The sensor head of a robot, about 1.5 kg, has to stand on a thin neck, and a bundle of cables must get into it from below. Please design the piece between neck and head; we need one.

The neck is a 20 mm square aluminium post with an M5 thread in its end. Take the end's centre as datum, x to the rear. The head's bowl has an octagonal floor, 144 mm across flats, at 77 mm above the datum and centred at x = -10. It can be screwed down from inside, on a circle of 132 mm. The scanner's servo hangs from this floor and comes down with the bowl. Its case is 41 mm deep, between x = -48 and 13 and y = ±20, with its upright edges chamfered by 4 mm. On one side a frame stands out to y = -23 between x = -36 and 6, and below the case a disc of 28 mm, on the post's axis, reaches 49 mm down from the floor. An arm for a forward camera hangs at the front edge, on two screws at x = -76, y = ±10.

The cables rise behind the neck, about 64 to 86 mm from its axis, and enter the bowl at x = 44. They need something to lie against on the way. Allow for 30 N sideways on the head when the robot jolts, at its centre of gravity about 130 mm above the datum. The post's last 60 mm are free on all sides.

Cables must pass through the middle of the support and the servo hangs in it, so it has to be open: a foot on the post, a ring under the bowl, and struts between. Milling that would waste a large block, and for one piece a print in resin makes it whole, lying on its side.

The foot is a disc of 86 mm, 8 mm thick. Below it a socket, 20.4 mm square inside and 16 mm deep, keeps the head from turning on the single M5, which is reached from above through the ring.

The ring is an octagon 144 mm across flats, 12 mm wide and 7 mm thick. It has four pilot holes for the bowl's tapping screws and two clearance holes for the camera arm. Eight 8 mm struts run to its corners. Their axes meet 58 mm below the datum, so 30 N at 130 mm above it bends them with 5.6 N m. Shared by eight, at a mean 110 mm from that point, this is 6.4 N each over half a length of 80 mm: about 5 MPa, which resin bears easily. The front two clear the servo's lower corners by 0.8 mm.

A ninth strut leans out to the rear from a tongue on the foot and ends free at x = 88, as a stay for the cables.

The part in FreeCAD (millimetres):

```python
"""Head cage."""

import FreeCAD as App
import Part
from FreeCAD import Vector
from math import cos, radians, sin

CLEAR = {2.5: 2.9, 3: 3.4, 4: 4.5, 5: 5.5, 6: 6.6, 8: 9}
TAPPING_PILOT = 2.3
P20_SIZE = 20
CAGE_H, CAGE_FOOT_R, CAGE_FOOT_T, CAGE_RING, CAGE_RING_T, CAGE_X, STRUT_D = 77, 43, 8, 72, 7, -10, 8
CAGE_SCREW_R = 66
CENTRE = [(0, 0)]


def grid(dx, dy, x=0, y=0):
    """The corners of a rectangle, or its two ends where one side is 0."""
    return sorted({(x + i * dx / 2, y + j * dy / 2) for i in (-1, 1) for j in (-1, 1)})


def circle_of(d, count, start=0, x=0):
    return [(x + d / 2 * cos(radians(start + k * 360 / count)), d / 2 * sin(radians(start + k * 360 / count))) for k in range(count)]


def drill(z, points, d, depth):
    """Holes down into a face at height z."""
    return [Part.makeCylinder(d / 2, depth, Vector(x, y, z - depth)) for x, y in points]


def block(at, length, width, height):
    x, y, z = at
    return Part.makeBox(length, width, height, Vector(x - length / 2, y - width / 2, z))


CAGE_SCREWS = circle_of(2 * CAGE_SCREW_R, 4, 45, CAGE_X)
ARM_SCREWS = grid(0, 20, CAGE_X - CAGE_SCREW_R)


def octagon(z, x, flats):
    """An octagon at height z round (x, 0), its flats so far from the middle."""
    corners = [Vector(px, py, z) for px, py in circle_of(2 * flats / cos(radians(22.5)), 8, 22.5, x)]
    return Part.Face(Part.makePolygon(corners + corners[:1]))


def strut(start, end):
    way = Vector(*end) - Vector(*start)
    return Part.makeCylinder(STRUT_D / 2, way.Length, Vector(*start), way)


foot_plate = Part.makeCylinder(CAGE_FOOT_R, CAGE_FOOT_T)
tongue = block((CAGE_FOOT_R, 0, 0), 40, 12, CAGE_FOOT_T)

# socket for the neck post
socket = block((0, 0, -16), P20_SIZE + 8, P20_SIZE + 8, 16)
socket = socket.makeFillet(4, [e for e in socket.Edges if e.BoundBox.ZLength > 1])
socket = socket.cut(block((0, 0, -16), P20_SIZE + 0.4, P20_SIZE + 0.4, 16))

down = Vector(0, 0, -CAGE_RING_T)
ring = octagon(CAGE_H, CAGE_X, CAGE_RING).extrude(down)
ring = ring.cut(octagon(CAGE_H, CAGE_X, CAGE_RING - 12).extrude(down))

struts = [
    strut((*foot, CAGE_FOOT_T / 2), (*head, CAGE_H - CAGE_RING_T / 2))
    for foot, head in zip(circle_of(2 * CAGE_FOOT_R - 18, 8, 22.5), circle_of(2 * CAGE_RING, 8, 22.5, CAGE_X))
]
struts.append(strut((CAGE_FOOT_R + 9, 0, CAGE_FOOT_T / 2), (88, 0, 60)))  # stay for the cables

cage = foot_plate.multiFuse([tongue, socket, ring] + struts).removeSplitter()

holes = drill(CAGE_FOOT_T, CENTRE, CLEAR[5], CAGE_FOOT_T)
holes += drill(CAGE_H, CAGE_SCREWS, TAPPING_PILOT, CAGE_RING_T)
holes += drill(CAGE_H, ARM_SCREWS, CLEAR[3], CAGE_RING_T)
cage = cage.cut(Part.makeCompound(holes))

result = cage
Part.show(result)
```
